On the elbow of a welding robot there's a junction box where the arm's harness splits into motor leads. Please design its lid. Fitters open it for service, and it must seal to IP54 against dust and spatter.

Measure x and z from the elbow axis, y outward. The box is 137 × 63, from x = 58 to 195 and z = 83 to 146. Its milled face is at y = 84.2, and a gasket fills the gap up to y = 85. M4 threads are at (188, 89), (188, 140), (93, 88.5) and (93, 140.5).

The connector block's screws end at y = 78, but the slack of the leads needs another 9 mm or more above y = 85, over the middle of the box. 400 a year.

The lid needs a flat rim for the gasket and a raised middle for the leads. I make it as one A356 sand casting, crown up, and mill only the joint face and the four holes.

The flange is 3.5 mm thick and covers the whole box. From it a pan rises to y = 100. Its 4 mm crown leaves 11 mm of height inside, which takes the slack leads.

The pan runs from x = 60 to 182, so it would cover the two screws at x = 93. Round notches in its flanks free their heads, and the inside is filled out around the notches so that the wall stays closed. The walls lean by 1.3° to leave the sand, and the crown's edge has a 2 mm radius. The fillings around the notches have the same lean, as straight cylinders would drag on the sand over their 11 mm of height: they are 18 mm across at the joint face and 18.5 mm under the crown.

The model, in CadQuery:

```python
"""Junction lid."""

import cadquery as cq

DRAFT = 1.3  # on walls that a pattern forms
CLEAR = {3: 3.4, 4: 4.5, 5: 5.5, 6: 6.6, 8: 9, 10: 11, 12: 13.5, 16: 18}


def drafted(x0, x1, z0, z1, r, h0, h1):
    """The outline at h0, leaning in by the draft as far as h1."""
    outline = cq.Sketch().rect(z1 - z0, x1 - x0).vertices().fillet(r).reset()
    return (
        cq.Workplane("ZX", origin=((x0 + x1) / 2, h0, (z0 + z1) / 2))
        .placeSketch(outline)
        .extrude(h1 - h0, taper=DRAFT)
    )


def bosses(points, d, h0, h1):
    """Round bosses that are d across at h0 and lean in by the draft down to h1."""
    return cq.Workplane("XZ", origin=(0, h0, 0)).pushPoints(points).circle(d / 2).extrude(h0 - h1, taper=DRAFT)


JUNCTION = (58, 195, 83, 146)
JUNCTION_FACE = 85
JUNCTION_SCREWS = [(188, 89), (188, 140), (93, 88.5), (93, 140.5)]

x0, x1, z0, z1 = JUNCTION
px0, px1, pz0, pz1 = x0 + 2, x1 - 13, z0 + 4.5, z1 - 4.5  # the raised part of its lid

pan = (
    drafted(px0, px1, pz0, pz1, 6, JUNCTION_FACE, JUNCTION_FACE + 15)
    .faces(">Y")
    .edges()
    .fillet(2)
    .cut(bosses(JUNCTION_SCREWS[2:], 10.5, JUNCTION_FACE + 16, JUNCTION_FACE - 1))  # notches for the screws
)

# the fillings round the notches widen toward the crown
hollow = drafted(px0 + 4, px1 - 4, pz0 + 4, pz1 - 4, 2, JUNCTION_FACE - 2, JUNCTION_FACE + 11).cut(
    bosses(JUNCTION_SCREWS[2:], 18.5, JUNCTION_FACE + 12, JUNCTION_FACE - 3)
)

lid = drafted(x0, x1, z0, z1, 6, JUNCTION_FACE - 1.5, JUNCTION_FACE + 3.5).union(pan).cut(hollow)

# joint face
joint_face = (
    cq.Workplane("XZ", origin=((x0 + x1) / 2, JUNCTION_FACE, (z0 + z1) / 2))
    .rect(x1 - x0 + 20, z1 - z0 + 20)
    .extrude(2)
)

# screw holes
screw_holes = (
    cq.Workplane("XZ", origin=(0, JUNCTION_FACE + 4, 0))
    .pushPoints(JUNCTION_SCREWS)
    .circle(CLEAR[4] / 2)
    .extrude(4.5)
)

result = lid.cut(joint_face).cut(screw_holes)
```
